- Driven pulley of a robot's forearm roll joint.
- Datum: the free end of its hollow shaft; distances run inward.
- Shaft: 64.96 mm diameter. A 4 mm key, 10 mm long, is centred at 6.5 and stands 1.5 mm proud. A spacer's face is at 13.
- Belt: HTD 5M, 9 mm wide, 440 mm long, from a 28-tooth pulley at about 121 mm. The reduction is 28:50.
- The motor's pulley guides the belt on the inner side only, with a flange face at 11.2.
- Room: a fixed bush 2 mm beyond the shaft's end; cover bosses from 64 mm radius.
- Torque up to 5.4 N m, reversing, at up to 2,750 rpm.
- Dry, enclosed belt case.
- For 200 a year.

Fifty teeth follow from the reduction, which makes the pulley 78.4 mm across. On a 65 mm bore that leaves only a ring, so the keyway decides whether it works. The keyway is 1.8 mm deep, and 2.7 mm of metal remains under the tooth grooves.

That is enough in 6061-T6. At 5.4 N m the key carries 166 N, about 18 MPa on its straight sides. Aluminium also keeps the fast side of the drive light. The blank is turned and bored, then the curved HTD grooves and the keyway are cut.

The width is 13 mm, from the shaft's end to the spacer. One flange, 83.4 mm across and 1.8 mm thick, stands on the outer side. With the motor pulley's flange opposite, the belt has a 9.4 mm track for its 9 mm. An M4 set screw, a quarter turn from the key, stops the pulley sliding off.

CAD program (build123d, mm):

```python
"""J4 pulley."""

import math
from typing import NamedTuple
from build123d import *

X = Vector(1, 0, 0)
Y = Vector(0, 1, 0)
CUT = Mode.SUBTRACT


def seat(origin, z, x=None):
    """A place whose z points along z."""
    return Plane(origin, x_dir=x or (Y if abs(Vector(z).X) > 0.9 else X), z_dir=z).location


def polar(radius, angle):
    return radius * math.cos(math.radians(angle)), radius * math.sin(math.radians(angle))


class Shaft(NamedTuple):
    """A seat with a parallel key, DIN 6885."""
    shaft: int
    key: int


def pulley_radius(teeth):
    """Outside radius of an HTD 5M pulley."""
    return teeth * BELT_PITCH / math.tau - 0.57


BELT_PITCH = 5
PULLEY_W = 13
PULLEY_FLANGE = 1.8
GROOVE_H, GROOVE_R, TOOTH_TIP_R = 2.2, 1.6, 0.48  # the curved groove of HTD 5M
J4_TEETH = 50
KEY = 4
J4_BEARING = (65, 85, 10)
J4_SEAT = Shaft(J4_BEARING[0], KEY)


def outline(corners):
    """A face through corners (x, y), or (x, y, radius) where one is rounded."""
    points, turns = [Vector(c[0], c[1]) for c in corners], []
    for k, corner in enumerate(corners):
        here = points[k]
        if len(corner) < 3 or not corner[2]:
            turns.append((here,))
            continue
        a, b = (points[k - 1] - here).normalized(), (points[(k + 1) % len(points)] - here).normalized()
        half = math.acos(a.dot(b)) / 2
        leg = corner[2] / math.tan(half)
        turns.append((here + a * leg, here + (a + b).normalized() * corner[2] * (1 / math.sin(half) - 1), here + b * leg))
    return closed(turns)


def closed(turns):
    edges = []
    for turn, after in zip(turns, turns[1:] + turns[:1]):
        if len(turn) == 3:
            edges.append(Edge.make_three_point_arc(*turn))
        if (after[0] - turn[-1]).length > 1e-6:
            edges.append(Edge.make_line(turn[-1], after[0]))
    face = Face(Wire(edges))
    return face if face.normal_at().Z > 0 else -face


def oblong(x0, x1, y0, y1, r=0):
    return outline([(x0, y0, r), (x1, y0, r), (x1, y1, r), (x0, y1, r)])


FLAT = Location()


def slab(sketch, z0, z1, place=FLAT, mode=Mode.ADD):
    extrude(place * Pos(0, 0, z0) * sketch, z1 - z0, dir=Plane(place).z_dir, mode=mode)


def rods(d, z0, z1, place=FLAT, spots=((0, 0),), mode=Mode.ADD):
    with Locations(*[place * Pos(x, y, (z0 + z1) / 2) for x, y in spots]):
        Cylinder(d / 2, abs(z1 - z0), mode=mode)


def bores(d, z0, z1, place=FLAT, spots=((0, 0),)):
    rods(d, z0, z1, place, spots, CUT)


def key_top(keyed):
    """From the shaft's axis to the floor of the hub's keyway, DIN 6885."""
    return keyed.shaft / 2 + {4: 1.8, 5: 2.3, 6: 2.8, 8: 3.3}[keyed.key]


def keyed_bore(keyed, z0, z1, place=FLAT):
    bores(keyed.shaft, z0, z1, place)
    slab(oblong(0, key_top(keyed), -keyed.key / 2, keyed.key / 2), z0, z1, place, CUT)


def set_screw_seat(bore):
    """In a pulley, where the tip of its set screw meets the shaft."""
    return seat((0, bore / 2, (PULLEY_W + PULLEY_FLANGE) / 2), Y)


def groove_centres(teeth):
    """For the groove on the x axis: the middle of its root arc, and of the tip arc that runs into it from +y."""
    root, tip = pulley_radius(teeth) - GROOVE_H + GROOVE_R, pulley_radius(teeth) - TOOTH_TIP_R
    return Vector(root, 0), Vector(polar(tip, math.degrees(math.acos((root**2 + tip**2 - (GROOVE_R + TOOTH_TIP_R) ** 2) / (2 * root * tip)))))


def pulley_teeth(teeth):
    root, tip = groove_centres(teeth)
    inward, outward = (root - tip).normalized(), tip.normalized()
    crest = [tip + way.normalized() * TOOTH_TIP_R for way in (inward, inward + outward, outward)]
    other = [Vector(p.X, -p.Y) for p in crest[::-1]]
    groove = (other, (other[-1], root - X * GROOVE_R, crest[0]), crest)
    return closed([tuple(p.rotate(Axis.Z, 360 * k / teeth) for p in arc) for k in range(teeth) for arc in groove])


teeth = J4_TEETH
keyed = J4_SEAT
hub = None

r = pulley_radius(teeth)
with BuildPart() as p:  # HTD 5M
    rods(2 * r + 5, 0, PULLEY_FLANGE)
    slab(pulley_teeth(teeth), PULLEY_FLANGE, PULLEY_W)
    if hub:
        rods(hub[0], PULLEY_W, PULLEY_W + hub[1])
    keyed_bore(keyed, 0, 2 * PULLEY_W)
    bores(4, -2, r, set_screw_seat(keyed.shaft))

result = p.part
```
